Connect a vacuum gauge to the chamber of an oven. I need 2,000 lines a year, all alike, that drop in from behind without being bent on the spot.

Coordinates: x from the case's left side, y back from its front, z up from the bench. Both ends are 6L compression seats (ISO 8434-1, 6 mm tube) that face back. The chamber's has its mouth at (250, 306.5, 345), the gauge's at (89, 44, 385.5). The tube's stop is 7 inside the mouth, and the nut covers 6.5 outside it.

A partition at x 136 to 137 has a slot open to the rear, from y 325, between z 328 and 384. Soft insulation begins at y 344. More of it lines the partition from x 137 to 173 and reaches back to y 346; thin lines are pressed into its rear edge. The line only passes on pressure, down to about 1 mbar, and hardly any flow. The chamber end gets hot, around 130 °C.

Both seats face the same way, so the line is a flat U: back from the chamber, across, and forward to the gauge. Two right-angle bends in one plane need no turning of the tube in the bender.

Copper, 6 x 1, bends easily, stands the heat, and the compression olive bites into it well. Its 4 mm bore is plenty for a gauge.

The crossing runs at y 336, which leaves 8 to the slot's front edge and 5 to the insulation behind. Beside the partition the tube is pressed 13 deep into the edge of the insulation there, which is soft enough to give way. It slopes up from z 345 to 385.5 and passes the partition at about 373, inside the slot.

Between corners the legs are 36.5, 166 and 299. Bends of 20 on the centre line leave 16.5 straight at the short end, where seat and nut need 13.5; a much larger radius would run into the nut. The cut length is about 484.

The part in OpenSCAD (millimetres):

```openscad
// Gauge pipe.

$fn = 96;

ROOM_D = 300;
WALL = 2.5;
MOUTH_Y = -14;
BACK_Y = MOUTH_Y + ROOM_D + WALL;
SERVICE_X = 250;  // the column of stubs on the chamber's back
GAUGE_STUB_Z = 345;
STUB_H = 18;
GAUGE = [89, 385.5];
GAUGE_NOSE = 44;
SMALL = [6, 12];
SOCKET_DEPTH = 7;
PIPE_WALL = 1;
PIPE_BEND = 20;
PIPE_Y = 336;
eps = 0.01;

// From a stub on the chamber's back, across, and forward to a seat
// whose mouth is at end, end_y. Origin: the first corner. x runs along the
// sloping crossing toward the gauge, y back as in the case.
function pipe_corners(stub_z, end, end_y) =
    let (span = norm([SERVICE_X, stub_z] - end))
    [
        [0, BACK_Y + STUB_H - SOCKET_DEPTH - PIPE_Y],
        [0, 0],
        [span, 0],
        [span, end_y - SOCKET_DEPTH - PIPE_Y]
    ];

GAUGE_RUN = pipe_corners(GAUGE_STUB_Z, GAUGE, GAUGE_NOSE);
size = SMALL;
corners = GAUGE_RUN;

// A leg along y, from an open end up to its bend
module leg(end, r, over) {
    translate([end[0], end[1] - over, 0])
        rotate([-90, 0, 0])
            cylinder(r = r, h = -PIPE_BEND - end[1] + over + eps);
}

// A quarter bend about the given centre, starting at angle a
module bend(x, a, r) {
    translate([x, -PIPE_BEND, 0])
        rotate([0, 0, a])
            rotate_extrude(angle = 90)
                translate([PIPE_BEND, 0])
                    circle(r);
}

// A solid rod along the whole path, longer by over at both ends
module rod(r, over = 0) {
    span = corners[2][0];

    leg(corners[0], r, over);
    bend(PIPE_BEND, 90, r);
    translate([PIPE_BEND - eps, 0, 0])
        rotate([0, 90, 0])
            cylinder(r = r, h = span - 2 * PIPE_BEND + 2 * eps);
    bend(span - PIPE_BEND, 0, r);
    leg(corners[3], r, over);
}

module pipe() {
    difference() {
        rod(size[0] / 2);
        rod(size[0] / 2 - PIPE_WALL, over = 1);
    }
}

pipe();
```
